- Closes and stiffens the front of a show robot's box-shaped chest, 572 mm wide and 180 mm high. Ten a year, hidden under a costume.
- Datum: middle of the lower edge.
- M3 screws into the top members at height 173.5: x = 0 and ±52, ±187.5, ±233.5, ±279.5. Into the side members at x = ±279.5: heights 6.5, 58.5 and 110.5.
- M4 screws into the floor at height 18: x = ±50, ±71, ±221, ±242.
- M4 screws through costume lugs into inner ribs at x = ±40: heights 41, 61, 141 and 161.
- Loads: 2.5 kg of costume on the lugs. When the robot hangs, about 26 N at each of the x = ±187.5 screws.
- Weight limit 350 g.
- Nothing else passes through it.

The frame members behind carry the local loads. What the chest lacks is stiffness against racking, and a flat sheet screwed round its edge gives that. No fold is needed.

I use 1 mm 5052-H32. At 572 × 180 mm it weighs 572 × 180 × 1 × 0.00268 = 276 g; 1.5 mm would weigh 414 g and break the limit. The costume's 25 N goes through the lugs' screws straight into the ribs, so the sheet is only clamped between them.

The whole part is one laser cut, holes included: fifteen of 3.4 mm for M3 and sixteen of 4.5 mm for M4. The clearance of 0.4 to 0.5 mm takes up scatter in the folded members behind, which matters with 31 screws in one sheet.

The corners have a 2 mm radius, so they do not catch the costume. The sheet is too large for the tumbler, so its edges are deburred by hand.

The part in CadQuery (millimetres):

```python
"""Front panel."""

import cadquery as cq

SIDES = (-1, 1)
SKIN = 1  # the torso's panels
CLEAR_M3 = 3.4
CLEAR_M4 = 4.5
TORSO_W = 572
TORSO_H = 180
PANEL_CORNER = 2
EDGE_SCREW = 6.5
MOUNT_PITCH, TOP_PITCH = 52, 46
TOP_L = 2 * (TOP_PITCH + EDGE_SCREW)
TOP_X = (TORSO_W - TOP_L) / 2
TAB_X, TAB_PITCH, TAB_SCREW = (60.5, 231.5), 21, 18
ANGLE_X = 51
ANGLE_Z = (51, 151)
ANGLE_PITCH = 20
ANGLE_SCREW = 11  # from the angle's corner
EDGE_SCREWS = ([(x + k * pitch, TORSO_H - EDGE_SCREW) for x, pitch in ((-TOP_X, TOP_PITCH), (0, MOUNT_PITCH), (TOP_X, TOP_PITCH)) for k in (-1, 0, 1)]
               + [(i * (TORSO_W / 2 - EDGE_SCREW), EDGE_SCREW + k * MOUNT_PITCH) for i in SIDES for k in range(3)])
TAB_SCREWS = [(i * x + k * TAB_PITCH / 2, TAB_SCREW) for i in SIDES for x in TAB_X for k in SIDES]
ANGLE_SCREWS = [(i * (ANGLE_X - ANGLE_SCREW), z + k * ANGLE_PITCH / 2) for i in SIDES for z in ANGLE_Z for k in SIDES]

result = (
    cq.Workplane("XY")
    .box(TORSO_W, TORSO_H, SKIN, centered=(True, False, False))
    .edges("|Z")
    .fillet(PANEL_CORNER)
    .faces(">Z")
    .workplane(origin=(0, 0, 0))
    .pushPoints(EDGE_SCREWS)
    .hole(CLEAR_M3)
    .pushPoints(TAB_SCREWS + ANGLE_SCREWS)
    .hole(CLEAR_M4)
)
```
